Carries every supply connection of a robot at the back of its base.

- It lies on a flat steel frame, 170 wide and 200 high, with a 140 × 160 mm window in its middle.
- Power inlet, size 24B: flange 143 × 45, cut-out 108 × 35, four M4 screws at 130 × 32.
- Signal inlet, size 16B: flange 115 × 45, cut-out 82 × 35, four M4 screws at 103 × 32.
- Air coupling with an M16 × 1 thread and a 22 mm hexagon. A valve, 40 × 40 mm, is screwed on it from behind.
- The connections are wired on a bench and go in as one unit.
- Plugs are pushed in and levered off by hand at every hire. Dusty, indoors.
- 120 a year.

All that stands behind the panel must fit through a 140 × 160 window, so I stack the three connections on the centre line. The power inlet sits 50 mm above the middle, the signal inlet 5 mm below it and the air coupling 55 mm below. The flanges stay 10 mm apart, and the valve behind clears the window's lower edge by 5 mm.

The panel is 4 mm steel plate, as large as its frame. At that thickness an M4 thread has more than five turns and the coupling's M16 × 1 has four, so all of them are tapped in the panel and no nuts have to be held from behind. Four M6 screws in the corners, at 150 × 180 mm, hold it where the frame is solid and clear of the flanges.

Laser cutting makes the outline, both cut-outs and the holes in one pass. Then the threads are tapped and the panel is tumbled to take off its sharp edges.

CAD program (build123d, mm):

```python
"""Socket panel."""

from collections import namedtuple
from build123d import *

def grid(xs, ys, centre=(0, 0)):
    return [(centre[0] + x, centre[1] + y) for x in xs for y in ys]


def both(size):
    return -size, size


CLEAR = {3: 3.4, 4: 4.5, 5: 5.5, 6: 6.6, 8: 9, 10: 11, 12: 13.5, 16: 17.5}
Housing = namedtuple("Housing", "flange body cut screws")  # lengths of heavy-duty connectors
SIZE_16B, SIZE_24B = Housing(115, 93, 82, 103), Housing(143, 120, 108, 130)
SOCKET_CUT_W = 35


def socket_holes(housing):
    return grid(both(housing.screws / 2), both(16))


FRAME_W = 170
FRAME_H = 200
FRAME_RIM = 20
PANEL_T = 4
FRAME_HOLES = grid(both((FRAME_W - FRAME_RIM) / 2), both((FRAME_H - FRAME_RIM) / 2))
SOCKET_ROWS, SOCKET_SIZES = (50, -5), (SIZE_24B, SIZE_16B)  # power and signals; neither plug fits the other's socket
COUPLING_AT = (0, -55)
COUPLING_D = 16


def pierce(points, d):
    """Round holes in the sketch."""
    with Locations(*points):
        Circle(d / 2, mode=Mode.SUBTRACT)


def window(at, size, radius):
    with Locations(at):
        RectangleRounded(*size, radius, mode=Mode.SUBTRACT)


def socket_way(at, housing):
    """The cut-out and the M4 threads of a bulkhead housing."""
    window(at, (housing.cut, SOCKET_CUT_W), 2)
    pierce([(at[0] + x, at[1] + y) for x, y in socket_holes(housing)], 4)


with BuildPart() as panel:
    with BuildSketch():
        RectangleRounded(FRAME_W, FRAME_H, 4)
        pierce(FRAME_HOLES, CLEAR[6])
        pierce([COUPLING_AT], COUPLING_D)
        for y, housing in zip(SOCKET_ROWS, SOCKET_SIZES):
            socket_way((0, y), housing)
    extrude(amount=PANEL_T)

result = panel.part
```
